Cooling fans at the tail of a factory vehicle blow out through 84 mm round openings that hands can reach, and each needs a guard that no finger can pass. The guard lies between the panel and a square fan of 92 mm, whose M4 screws stand at ±41.25 mm from the fan's centre in both directions and clamp all three together. It should take little of the 3 W fan's air and add little depth; 120 a year are needed.

Clamped between fan and panel, the guard needs no fixing of its own. A flat laser-cut sheet does the job without bends or welds. It is 1 mm DC01, stiff enough over 84 mm, and powder-coated black.

The outline copies the fan: 92 mm square with 4 mm corners and four 4.5 mm holes.

The air passes through seven rings of slots, 3 mm wide, on radii from 10 to 40 mm in steps of 5. A finger can't enter 3 mm, and 2 mm of metal remain between rings. Each ring is broken by four bridges about 3 mm wide, which tie the rings together. The outermost slots end at a radius of 41.5, just inside the opening. About 3,000 mm² stay open, or 54% of the hole; the loss of flow is to be tested.

The model, in CadQuery:

```python
"""Fan guard."""

from math import cos, pi, sin
import cadquery as cq

TAIL_FAN = (92, 82.5, 84)
GUARD_T = 1

CLEARANCE = {2.9: 3.4, 3: 3.4, 4: 4.5, 5: 5.5, 6: 6.6, 8: 9, 10: 11}


def polar(radius, angle, along=0):
    """The point at a radius and angle, moved along the tangent there."""
    return (
        radius * cos(angle) - along * sin(angle),
        radius * sin(angle) + along * cos(angle),
    )


def arc_slot(sketch, radius, start, end, width):
    """Draws a round-ended slot along an arc about the origin."""
    r = width / 2
    middle = (start + end) / 2
    return (
        sketch.moveTo(*polar(radius + r, start))
        .threePointArc(polar(radius + r, middle), polar(radius + r, end))
        .threePointArc(polar(radius, end, r), polar(radius - r, end))
        .threePointArc(polar(radius - r, middle), polar(radius - r, start))
        .threePointArc(polar(radius, start, -r), polar(radius + r, start))
        .close()
    )


def fan_slots(fan):
    """Rings of slots that a finger can't pass, and the fan's screw holes."""
    _, spacing, opening = fan
    slots = cq.Workplane("XY")
    for radius in range(10, int(opening / 2), 5):
        web = 3 / radius
        for quarter in range(4):
            start = quarter * pi / 2
            slots = arc_slot(slots, radius, start + web, start + pi / 2 - web, 3)
    screws = (
        cq.Workplane("XY")
        .rarray(spacing, spacing, 2, 2)
        .circle(CLEARANCE[4] / 2)
        .extrude(GUARD_T)
    )
    return slots.extrude(GUARD_T).add(screws).combine()


guard = (
    cq.Workplane("XY")
    .box(TAIL_FAN[0], TAIL_FAN[0], GUARD_T, centered=(True, True, False))
    .edges("|Z")
    .fillet(4)
    .cut(fan_slots(TAIL_FAN))
)

result = guard
```
